The front half of a small camera's case hangs under a toy quadcopter and lets the owner tilt the camera by hand. Take the lens axis as z, from the joint with the rear half, and y as up. The rear half's rim is 48 × 30 mm with 3.5 mm corners and a 0.75 mm wall, centred at x = −6.5. A video board lies with its front at z = −1, and 1.7 × 6 mm screws come through it from behind at (−12.2, −9.8) and (12.2, 9.8). A lens 6.5 mm across and 3.2 mm long, on a sensor 8 mm square and 2.4 mm deep, must look straight out. The case turns in an ear 1.6 mm thick with a 3.65 mm hole, on an axis along x at y = 18.5, z = 2.8; the ear's near face is at x = 1.5. A wave washer, 15 N at 0.5 mm height, and a flanged 1.7 × 6 mm screw follow. Stay within 41 mm of that axis, to clear the floor. A hard landing pulls with 5 N. 60,000 a year.

The tilt has to stay where it's put, however hard the screw is driven. So the journal, 3.5 mm across, is 2.1 mm long: 1.6 for the ear and 0.5 for the washer. The screw's flange seats on its end, and the washer always works at its 15 N.

The case is injection moulded PP, with walls of 0.75 mm for low mass. The lug behind the journal is 4.5 mm long. A gusset and two inner ribs lead its load into the case and lens barrel.

The barrel is 26 mm across and ends at z = 24, where a shallow dish surrounds a 4.6 mm opening. Behind it the lens sits in a 6.6 mm bore. Three crush ribs grip it by 0.045 mm each, and two cheeks beside the sensor keep it level.

Two bosses end at z = −1 against the board, so the screws clamp it. Two tabs locate the rear half.

CAD program (CadQuery, mm):

```python
"""Camera front."""

import math
import cadquery as cq

TRIM_WALL = 0.75  # the case's wall
DRAFT = 1  # degrees, for a round post that is given no other
SCREW_L = 6
PILOT_D = 1.35
BOSS_D = 3.5
CASE_W = 48
CASE_H = 30
CASE_X = -6.5
CASE_R = 3.5
CASE_FRONT = 4.3
CASE_DRAFT = 2
BLOCK_W, BLOCK_H, BLOCK_TOP, BARREL_D, BARREL_TOP, DISH, APERTURE_D = 33.6, 28.6, 11.3, 27, 24, 2.6, 4.6
CASE_SCREWS, CASE_TAB_X = [(-12.2, -9.8), (12.2, 9.8)], -21.5
PIVOT_Y = 18.5
PIVOT_R = 2.8
LUG_X = 1.5
LUG_L = 4.5
JOURNAL_D = 3.5
EAR_T = 1.6
WASHER_T = 0.5
LENS_BARREL_D = 6.5
LENS_BARREL_L = 3.2
LENS_SEAT = 2.6
SENSOR_W = 8
SENSOR_H = 2.4
CRUSH_RIB_D, LENS_GRIP = 0.8, 0.045
LENS_FACE = BARREL_TOP - DISH - 1.1 * TRIM_WALL


def tan(degrees):
    return math.tan(math.radians(degrees))


def boss(d, end, root, draft=DRAFT):
    """A round post along z, d across at its free end, which widens toward its root."""
    wide = d / 2 + abs(root - end) * tan(draft)
    way = cq.Vector(0, 0, 1 if end < root else -1)
    return cq.Workplane(obj=cq.Solid.makeCone(d / 2, wide, abs(root - end), cq.Vector(0, 0, end), way))


def bore(d, z0, z1):
    return cq.Workplane("XY", origin=(0, 0, z0)).circle(d / 2).extrude(z1 - z0)


def pilot(d, mouth, end):
    """A drafted pilot hole, d across where the screw grips."""
    return boss(d - 2 * (abs(end - mouth) - 2) * tan(0.6), end, mouth, 0.6)


def rib(length, width, end, root, draft=0.5):
    """A drafted block along z, length by width at its free end."""
    grow = 2 * abs(root - end) * tan(draft)
    return (
        cq.Workplane("XY", origin=(0, 0, end))
        .rect(length, width)
        .workplane(offset=root - end)
        .rect(length + grow, width + grow)
        .loft(ruled=True)
    )


def tub(width, length, corner, start, end, draft, edge, at=(0, 0)):
    """A drafted block with round corners, which narrows from start to end."""
    outline = cq.Sketch().rect(width, length).vertices().fillet(corner)
    return (
        cq.Workplane("XY", origin=(*at, start))
        .placeSketch(outline)
        .extrude(end - start, taper=draft)
        .faces(">Z")
        .edges()
        .fillet(edge)
    )


def camera_front_body(depth):
    """Case, lens block and barrel, so deep under the skin."""
    edge = 1.5 - depth / 2
    case = tub(CASE_W - 2 * depth, CASE_H - 2 * depth, CASE_R - depth, 0, CASE_FRONT - depth, CASE_DRAFT, edge, (CASE_X, 0))
    block = tub(BLOCK_W - 2 * depth, BLOCK_H - 2 * depth, CASE_R - depth, 1, BLOCK_TOP - depth, CASE_DRAFT, edge)
    r, top = BARREL_D / 2 - depth, BARREL_TOP - 1.1 * depth
    barrel = (
        cq.Workplane("XZ")
        .polyline([
            (0, 2),
            (r - 0.8, 2),
            (r - 0.8, BLOCK_TOP - 1.5),
            (r - 0.5, BLOCK_TOP - 1.5),
            (r - 0.9, top),
            (BARREL_D / 2 - 3, top),
            (APERTURE_D / 2 + 1, top - DISH),
            (0, top - DISH),
        ])
        .close()
        .revolve(360, (0, 0, 0), (0, 1, 0))
        .faces(">Z")
        .edges(cq.selectors.RadiusNthSelector(-1))
        .fillet(1.2 - depth / 2)
    )
    return case.union(block).union(barrel)


mouth = LENS_FACE - LENS_SEAT
inside = boss(LENS_BARREL_D + 2.1, mouth, BARREL_TOP)
for x, y in CASE_SCREWS:
    inside = inside.union(boss(BOSS_D, -1, BLOCK_TOP, 0.5).translate((x, y, 0)))
for x in (LUG_X - 0.5, LUG_X - LUG_L + 0.5):  # ribs that lead the lug's load into the barrel
    inside = inside.union(rib(TRIM_WALL - 0.1, 7.2, 0, BARREL_TOP).translate((x, CASE_H / 2 - 3.3, 0)))
for way in (1, -1):  # cheeks that hold the sensor level
    cheek = rib(TRIM_WALL, SENSOR_W - 1, LENS_FACE - LENS_BARREL_L - SENSOR_H + 0.6, BARREL_TOP)
    inside = inside.union(cheek.translate((way * (SENSOR_W + 0.1 + TRIM_WALL) / 2, 0, 0)))
inside = inside.intersect(camera_front_body(TRIM_WALL / 2))

# lug for the pivot
lug = (
    cq.Workplane("YZ", origin=(LUG_X, 0, 0))
    .moveTo(CASE_H / 2 - 1.5, 0)
    .lineTo(PIVOT_Y, 0)
    .threePointArc((PIVOT_Y + PIVOT_R, PIVOT_R), (PIVOT_Y, 2 * PIVOT_R))
    .lineTo(CASE_H / 2 - 1.5, 2 * PIVOT_R)
    .close()
    .extrude(-LUG_L)
)
gusset = (
    cq.Workplane("XY")
    .polyline([
        (LUG_X - 1, CASE_H / 2 - 0.5),
        (LUG_X - 1, PIVOT_Y - 1),
        (LUG_X - LUG_L, PIVOT_Y - 1),
        (CASE_TAB_X, CASE_H / 2 - 0.5),
    ])
    .close()
    .extrude(2 * TRIM_WALL)
)
# the screw seats on the journal's end, which sets the wave washer's height
journal = cq.Workplane("YZ", origin=(LUG_X, PIVOT_Y, PIVOT_R)).circle(JOURNAL_D / 2).extrude(EAR_T + WASHER_T)
pivot_pilot = (
    cq.Workplane("YZ", origin=(LUG_X - LUG_L, PIVOT_Y, PIVOT_R))
    .circle(PILOT_D / 2)
    .extrude(LUG_L + EAR_T + WASHER_T)
)

front = (
    camera_front_body(0)
    .union(lug)
    .union(gusset)
    .union(journal)
    .cut(pivot_pilot)
    .cut(camera_front_body(TRIM_WALL))
    .union(inside)
)
for x, y in CASE_SCREWS:
    front = front.union(boss(BOSS_D, -1, 0, 0.5).translate((x, y, 0)))
    front = front.cut(pilot(PILOT_D, -1, SCREW_L + 1).translate((x, y, 0)))
for way in (1, -1):  # tabs that set the back
    tab = rib(TRIM_WALL, 1, -1.2, CASE_FRONT - TRIM_WALL / 2)
    front = front.union(tab.translate((CASE_TAB_X, way * (CASE_H / 2 - TRIM_WALL - 0.6), 0)))
front = front.cut(bore(LENS_BARREL_D + 0.1, mouth, LENS_FACE))

# crush ribs, which grip the lens's barrel
crush_rib = (
    bore(CRUSH_RIB_D, mouth + 0.6, LENS_FACE)
    .union(boss(CRUSH_RIB_D - 0.4, mouth, mouth + 0.6, math.degrees(math.atan(0.2 / 0.6))))
    .translate((0, LENS_BARREL_D / 2 + CRUSH_RIB_D / 2 - LENS_GRIP, 0))
)
for angle in (0, 120, 240):
    front = front.union(crush_rib.rotate((0, 0, 0), (0, 0, 1), angle))
front = front.cut(bore(APERTURE_D, LENS_FACE, BARREL_TOP))

result = front
```
